A caged roller set runs on each eccentric of a reducer's crankshaft and must not wander off its end.

- The washer lies between the eccentric's end face and the face of a tapered bearing's inner ring, 1 mm apart, on an 18 mm collar.
- Around it is a 35 mm bore that turns more slowly than the shaft; it must not touch.
- The roller cage is 28 mm inside and 34 mm outside, centred 1.3 mm off the shaft's axis.
- Only light side force from the rollers, at 600 rpm in grease.
- Yearly need: 24,000.

Hard, flat and made by the ten thousand: that suits a ring blanked from hard spring steel strip in a compound die, then tumbled to take off the burrs. No hardening follows that could warp it.

Its thickness is 1 mm, the space between eccentric and bearing. The 18.2 mm bore slips over the collar with 0.1 mm a side. The outside is 34 mm, which leaves 0.5 mm to the bore around it. Where the offset cage reaches furthest out, to 18.3 mm from the axis, the washer still covers 1.7 mm of its 3 mm width.

The part in build123d (millimetres):

```python
"""Thrust washer."""

from build123d import *

COLLAR_D = 18
WASHER_D = 34
WASHER_BORE_D = COLLAR_D + 0.2
WASHER_THICKNESS = 1
outside_d = WASHER_D
bore_d = WASHER_BORE_D
thickness = WASHER_THICKNESS

with BuildPart() as ring:
    with BuildSketch():
        Circle(outside_d / 2)
        Circle(bore_d / 2, mode=Mode.SUBTRACT)
    extrude(amount=thickness)

result = ring.part
```
